- Fixed housing of a steered wheel's pivot. Datum: underside of its bearing, on the vertical steering axis.
- Bearing 50 x 80 x 13; below it a lip seal 55 x 68 x 8.
- Turning plate, 104 across, top at −13. Its 6 mm stop pin, on radius 45, points outboard when straight and reaches −5. Steering must stop at ±100°.
- Above: a gear carrier, 80 mm pilot 2 mm long, 98 mm flange, eight M4 on an 89 circle; it clamps the bearing. Parts up to 108 across follow.
- Cap: joint at +64, four M5 on a 134 circle, on the diagonals.
- Suspension arm: flat face 62 inboard, four M6 at ±32 sideways and ±9 about +47.
- A 4 mm encoder cable leaves inboard at +22, in a sleeve for a 10 mm hole.
- Kerb blow: 330 N m on the bearing. Dust, water jets. 200 a year.

Bearing and carrier must share an axis, so one 80 mm bore takes both, and all seats are milled from the top in one set-up. The floor stops 0.3 mm short of the carrier's flange, so its screws clamp the bearing and not the housing.

The body is 116 mm across and 75 high, milled from 6061-T6. Above the floor it opens to 109 mm, which clears the 108 mm parts and leaves a 3.5 mm wall.

The arm's pad has only 7.5 mm of metal at its middle. At ±32 mm the wall is about 18 deep, room for M6 threads of 11 mm.

Underneath, a 7 mm deep track lets the stop pin pass. Two 6 mm ribs stand 7.7° beyond ±100°, which allows for half the widths of pin and rib. The encoder's hole lies below the pad, so the cable passes under the arm. Twelve shallow flutes ring the lower body.

The model, in build123d:

```python
"""Steering housing. One bore takes the kingpin's bearing and the spline carrier's pilot. The encoder's cable leaves inboard, under the arm.
The origin is on the housing's underside, 11 below the bearing's; +y is inboard. Sizes named _Z are heights above the ground."""

import math
from build123d import *

STEER_STOP = 100
SEAT_PRESS = 0.01
RELIEF = 0.3
RAIL_Z = 277
PAD_Y = 62
PAD_W = 84
PAD_HOLES = (32, 9)
STEER_D = 116
HOUSING_Z = 219
HOUSING_H = 75
BAND_H = 34
LUG_PCD = 134
LUG_D = 18
FLUTES = 12
FLUTE_H = 24
ROOM_D = 104
POCKET_R = 6.5
HOUSING_ROOM = 109
SEAL_BOSS = 76
STOP_TRACK = 7
STOP_R = 45
STOP_D = 6
KINGPIN_BEARING, BEARING_SHOULDERS, KINGPIN_SEAL, BEARING_Z = (50, 80, 13), (57, 72), (55, 68, 8), 230  # crossed roller bearing RB 5013
CLAMP_Z = BEARING_Z + KINGPIN_BEARING[2]
CARRIER_PILOT = 2
CARRIER_FLANGE = (98, 5)
CARRIER_PCD = 89
CARRIER_SCREWS = 8
CARRIER_THREAD = 12
HOUSING_FLOOR = CLAMP_Z + CARRIER_PILOT - RELIEF - HOUSING_Z  # the carrier's flange stands clear of it, so that its screws clamp the bearing
READER_T = 4
READER_Z = CLAMP_Z + CARRIER_PILOT + CARRIER_FLANGE[1]
LEAD_Z = READER_Z + READER_T / 2
ENTRY_D = 10
PITCH = {3: 0.5, 4: 0.7, 5: 0.8, 6: 1, 8: 1.25}
Y = Vector(0, 1, 0)
Z = Vector(0, 0, 1)
UP, DOWN = (Align.CENTER, Align.CENTER, Align.MIN), (Align.CENTER, Align.CENTER, Align.MAX)
SIDES = (-1, 1)


def polar(radius, degrees):
    return radius * math.cos(math.radians(degrees)), radius * math.sin(math.radians(degrees))


def at(points, z):
    return [(x, y, z) for x, y in points]


def circle_of(count, diameter, z, start=45):
    return at([polar(diameter / 2, start + 360 * k / count) for k in range(count)], z)


def corners(x, y, centre=(0, 0)):
    return [(centre[0] + a * x, centre[1] + b * y) for a in SIDES for b in SIDES]


def facing(points, way):
    return [Location(Plane(p, z_dir=way)) for p in points]


def outline(plane, points):
    """A polygon; a third number rounds that corner."""
    with BuildSketch(plane) as sketch:
        Polygon(*(p[:2] for p in points), align=None)
        for x, y, *radius in points:
            if radius:
                fillet(sketch.vertices().sort_by_distance((x, y, 0))[0], radius[0])
    return sketch.sketch


def half_section(*steps):
    """Half the section of a round piece, as (diameter, z); a third number chamfers that corner."""
    spots, points = [Vector(d / 2, z) for d, z, *_ in steps], []
    for k, (here, step) in enumerate(zip(spots, steps)):
        near = spots[k - 1], spots[(k + 1) % len(spots)]
        points += [here + (p - here).normalized() * step[2] for p in near] if len(step) > 2 else [here]
    return outline(Plane.XZ, [(p.X, p.Y) for p in points])


def drill(points, way, diameter, depth):
    """Holes into a face that looks toward way."""
    with Locations(facing(points, way)):
        Cylinder(diameter / 2, depth, align=DOWN, mode=Mode.SUBTRACT)


def tap(points, way, size, depth):
    """Blind threads, drilled three pitches deeper."""
    drill(points, way, size, depth)
    drill(points, way, size - PITCH[size], depth + 3 * PITCH[size])


def lead_in(point, way, diameter, size=0.5):
    with Locations(facing([point], way)):
        Cone(diameter / 2 - size / 2, diameter / 2 + size, 1.5 * size, align=DOWN, mode=Mode.SUBTRACT)


def level(z):
    return Plane.XY.offset(z)


def lugged_outline(plane, pad=False):
    with BuildSketch(plane) as sketch:
        Circle(STEER_D / 2)
        for angle in (45, 135):
            SlotCenterToCenter(LUG_PCD, LUG_D, rotation=angle)
        if pad:
            Rectangle(PAD_W, PAD_Y, align=(Align.CENTER, Align.MIN))
        offset(amount=POCKET_R + 2)
        offset(amount=-POCKET_R - 2)
    return sketch.sketch


def carrier_screws(z):
    return circle_of(CARRIER_SCREWS, CARRIER_PCD, z, 180 / CARRIER_SCREWS)


floor, seat, band, bore = HOUSING_FLOOR, BEARING_Z - HOUSING_Z, HOUSING_H - BAND_H, KINGPIN_BEARING[1] - SEAT_PRESS
lip, rib = seat - 1 - KINGPIN_SEAL[2], STEER_STOP + math.degrees(math.asin(STOP_D / STOP_R))
with BuildPart() as housing:
    Cylinder(STEER_D / 2, band, align=UP, rotation=(0, 0, 45))
    chamfer(housing.edges().sort_by(Axis.Z)[0], 3)
    extrude(lugged_outline(level(band), pad=True), BAND_H)
    drill(circle_of(FLUTES, STEER_D + 14, 0, 0), -Z, 18, FLUTE_H)
    revolve(half_section((0, 0), (KINGPIN_SEAL[0] + 4, 0), (KINGPIN_SEAL[0] + 4, lip), (KINGPIN_SEAL[1], lip), (KINGPIN_SEAL[1], seat - 1), (BEARING_SHOULDERS[1], seat - 1),
                         (BEARING_SHOULDERS[1], seat), (bore, seat), (bore, floor), (HOUSING_ROOM, floor), (HOUSING_ROOM, HOUSING_H),
                         (0, HOUSING_H)), Axis.Z, mode=Mode.SUBTRACT)
    for z, d, size in ((seat - 1, KINGPIN_SEAL[1], 0.5), (floor, bore, 0.3), (HOUSING_H, HOUSING_ROOM, 0.5)):
        lead_in((0, 0, z), Z, d, size)
    with BuildSketch() as pockets:  # the two ribs between them stop the steering
        Circle(ROOM_D / 2)
        Circle(SEAL_BOSS / 2, mode=Mode.SUBTRACT)
        for s in SIDES:
            Rectangle(STEER_D, STOP_D, rotation=s * rib - 90, align=(Align.MIN, Align.CENTER), mode=Mode.SUBTRACT)
        fillet(pockets.vertices().filter_by(lambda v: v.Y > 1), POCKET_R)
    extrude(amount=STOP_TRACK, mode=Mode.SUBTRACT)
    tap(carrier_screws(floor), Z, 4, CARRIER_THREAD)
    tap(circle_of(4, LUG_PCD, HOUSING_H), Z, 5, 12)
    tap([(x, PAD_Y, z) for x, z in corners(*PAD_HOLES, (0, RAIL_Z - HOUSING_Z))], Y, 6, 11)
    drill([(0, STEER_D / 2, LEAD_Z - HOUSING_Z)], Y, ENTRY_D, 6)

result = housing.part
```
